Between a waste tank and a liquid trap, air passes an odour filter that the user changes as a whole cartridge. This is the cartridge's lower body.

Take heights from the deck. The tank's outlet seal and the trap's inlet seal both fit 32 mm spigots and stand 182 mm apart on one line. The tank lid's underside is at 13.2; its seal's soft lip grips at 20.7, and vacuum draws it down by up to 5; the trap lid's underside is at 17.2 and its seal's top face, at 22.7, may carry weight. The tank stands on a scale, so nothing may rest on it. In the trap, air leaves by a standpipe whose mouth is at 1.5 high, 40 mm from the inlet; incoming air should not blow straight across into it.

It holds a demister pad of 12 mm and a carbon block of 57 mm, each 84 x 56. A flat cover with an upright grip is welded on top; but for the grip, which rises to 101.5, it is at most 85 high. Vacuum reaches 15 kPa. 500 a year, plus spares.

The scale decides how the cartridge stands. One end rests on the trap's seal. A 2.4 mm thick foot, 60 mm wide, reaches 22.7 mm down to the deck, so the tank's soft seal only closes round its spigot and carries no weight.

The spigot into the tank is 13 mm long, so the seal's lip stays on it when vacuum draws it down. The one into the trap is 46 mm and ends 25 mm below the standpipe's mouth. Air must turn upward there, and drops fall out. Both have a bore of about 27 mm.

The tray is 234 x 90 mm and 59 mm high. Two low ribs across its floor stand 69.4 mm apart and keep the 69 mm of pad and carbon in place across the air's path.

ABS in 2.5 mm walls is stiff under vacuum and welds to a cover of the same plastic. It is moulded in one piece, with the spigots along the mould's pull.

CAD program (FreeCAD, mm):

```python
"""Filter case. The odour filter, a cartridge that is changed whole, bridges the waste tank's outlet and the trap's inlet. It stands on its foot and on the trap, not on the tank.
Heights here run from the ground under the product; the deck lies at 318.5."""

import math
import FreeCAD as App
import Part
from FreeCAD import Vector


def tan(degrees):
    return math.tan(math.radians(degrees))


def outline(corners, h, grow=0.0):
    """A closed outline of a rectangle (x0, x1, y0, y1, radius) at height h, moved outward by grow."""
    x0, x1, y0, y1, radius = corners
    x0, x1, y0, y1 = x0 - grow, x1 + grow, y0 - grow, y1 + grow
    if not radius:
        return Part.makePolygon([Vector(x0, y0, h), Vector(x1, y0, h), Vector(x1, y1, h), Vector(x0, y1, h), Vector(x0, y0, h)])
    r = max(radius + grow, 0.3)
    bends = []
    for x, y, start in ((x1 - r, y0 + r, -90), (x1 - r, y1 - r, 0), (x0 + r, y1 - r, 90), (x0 + r, y0 + r, 180)):
        angles = [math.radians(start + turn) for turn in (0, 45, 90)]
        bends.append([Vector(x + r * math.cos(a), y + r * math.sin(a), h) for a in angles])
    edges = []
    for bend, following in zip(bends, bends[1:] + bends[:1]):
        edges.append(Part.Arc(*bend).toShape())
        edges.append(Part.LineSegment(bend[2], following[0]).toShape())
    return Part.Wire(edges)


def rect(x0, x1, y0, y1, radius=0):
    return (x0, x1, y0, y1, radius)


def centred(x, y, length, width, radius=0):
    return rect(x - length / 2, x + length / 2, y - width / 2, y + width / 2, radius)


def prism(corners, h0, h1, draft, grow=0.0):
    """An outline extruded from height h0 to h1; it narrows toward h1 by the draft."""
    last = outline(corners, h1, grow - abs(h1 - h0) * tan(draft))
    return Part.makeLoft([outline(corners, h0, grow), last], True, True)


def rod(at, d, h0, h1, draft):
    """A round of diameter d at height h0; it narrows toward h1 by the draft."""
    length = abs(h1 - h0)
    return Part.makeCone(d / 2, d / 2 - length * tan(draft), length, Vector(at[0], at[1], h0), Vector(0, 0, math.copysign(1, h1 - h0)))


WALL = 3.5  # the deck's thickness
DRAFT, FINE_DRAFT = 1, 0.6
LINE_Y = 50
DECK_Z = 315
DECK_TOP = DECK_Z + WALL
PORT_D = 32
PORT_LIP = 2.5
TANK_WALL = 3
TANK_RIM = 329
TRAP_RIM = 333
GASKET_T, GASKET_SQUEEZE = 4, 1.3  # closed-cell sponge under the lids of tank and trap: its thickness, and how far it is squeezed
LID_LIFT = GASKET_T - GASKET_SQUEEZE
TANK_LID_Z, TRAP_LID_Z = TANK_RIM + LID_LIFT, TRAP_RIM + LID_LIFT
TANK_OUTLET, TRAP_MOUTH = (290, LINE_Y), (472, LINE_Y)
FILTER_PLAN, FILTER_Z, FILTER_TOP, FILTER_WALL = rect(266, 500, LINE_Y - 45, LINE_Y + 45, 14), TRAP_LID_Z + TANK_WALL + PORT_LIP, 400, 2.5
FILTER_SPIGOTS = [(TANK_OUTLET, TANK_LID_Z, TANK_LID_Z - 3.5), (TRAP_MOUTH, TRAP_LID_Z, 295)]  # place, height of the lid's underside, where the spigot is 32 across, and end
FILTER_FOOT, DEMISTER_X, CARBON_X = 358, (338, 350), (350, 407)

floor = FILTER_Z + FILTER_WALL
case = prism(FILTER_PLAN, FILTER_TOP, FILTER_Z, DRAFT)
case = case.makeFillet(3, [e for e in case.Edges if abs(e.CenterOfMass.z - FILTER_Z) < 0.001])
case = case.cut(prism(FILTER_PLAN, FILTER_TOP, floor, DRAFT, -FILTER_WALL))
for at, seal, end in FILTER_SPIGOTS:
    case = case.fuse(rod(at, PORT_D + (FILTER_Z - seal) * 2 * tan(FINE_DRAFT), FILTER_Z, end, FINE_DRAFT))
    case = case.cut(rod(at, PORT_D - 4.4, floor, end, FINE_DRAFT))
case = case.fuse(prism(centred(FILTER_FOOT, LINE_Y, 2.4, 60), FILTER_Z, DECK_TOP, FINE_DRAFT))
for x in (DEMISTER_X[0] - 1, CARBON_X[1] + 1):  # demister and carbon stand between two ribs
    case = case.fuse(prism(centred(x, LINE_Y, 1.6, 85), floor - 1, floor + 5, FINE_DRAFT))

result = case.removeSplitter()
Part.show(result)
```
